In an underwater light meter, two sealed cases face each other with 275 mm of open water between their flanges. A pair of members, 70 mm apart, holds them in line. Each end enters a blind-shouldered seat, 12.1 mm across and 10 mm deep, and an M6 screw from the dry side reaches 12 mm past the seat's floor. Seawater at 10 bar must not pass into the cases, and it presses each member endwise with about 175 N. Eight are needed a year.

The member stands bare in seawater and has to hold a length, so I use 12 mm 316 rod, sawn and then faced on a lathe. The overall length is 295 mm: the 275 mm gap plus 10 mm in each seat. Its end faces bear on the seats' floors and set the distance between the cases.

Each end seals like a piston. A groove 2 mm wide, with a 9.7 mm floor, lies 3.5 mm from the end and takes a 1.5 mm O-ring. In the 12.1 mm seat the ring is squeezed by a fifth. A 0.5 mm chamfer leads the end in.

The ends are tapped M6, 16 mm deep, so the screw's 12 mm never bottoms. Between thread and groove floor 1.85 mm of steel remains. The 175 N end load gives only about 4 N/mm² there, at the weakest section.

The model, in CadQuery:

```python
"""Tie rod."""

import cadquery as cq

PITCH = {1.6: 0.35, 3: 0.5, 4: 0.7, 5: 0.8, 6: 1, 8: 1.25}
METER_GAP = 275
TIE_D = 12
TIE_TAP = 16
STUB_SUNK = 10
STUB_GROOVE_D = 9.7
STUB_GROOVE_Z = 3.5
THIN_GROOVE_W = 2


def half_section(points):
    """A turned piece's half section, from (radius, height) points."""
    return cq.Workplane("XZ").polyline(points).close()


def hole(d, depth):
    return cq.Workplane("XY").circle(d / 2).extrude(-depth)


def tapped(d, depth, pitch=None, drilled=None):
    """A thread at its major diameter, over its tap drill."""
    pitch = pitch or PITCH[d]
    return hole(d, depth).union(hole(tap_drill(d, pitch), drilled or depth + 3 * pitch))


def tap_drill(d, pitch=None):
    return round((d - (pitch or PITCH[d])) * 20) / 20


TIE_L = METER_GAP + 2 * STUB_SUNK


def thin_groove(r, floor, z):
    """An O-ring groove about z in a turned section, from its upper edge to its lower."""
    return [(r, z + THIN_GROOVE_W / 2), (floor, z + THIN_GROOVE_W / 2), (floor, z - THIN_GROOVE_W / 2), (r, z - THIN_GROOVE_W / 2)]


def both_ends(end):
    return half_section(end + [(r, -z) for r, z in end[::-1]])


def stub_nose(length):
    return [(TIE_D / 2 - 0.5, length / 2), (TIE_D / 2, length / 2 - 0.5)]


def stub_rod(length, bore=0):
    return both_ends([(bore / 2, length / 2), *stub_nose(length), *thin_groove(TIE_D / 2, STUB_GROOVE_D / 2, length / 2 - STUB_GROOVE_Z)])


tap = tapped(6, TIE_TAP).translate((0, 0, TIE_L / 2))

result = (
    stub_rod(TIE_L)
    .revolve(360, (0, 0, 0), (0, 1, 0))
    .cut(tap)
    .cut(tap.mirror("XY"))
)
```
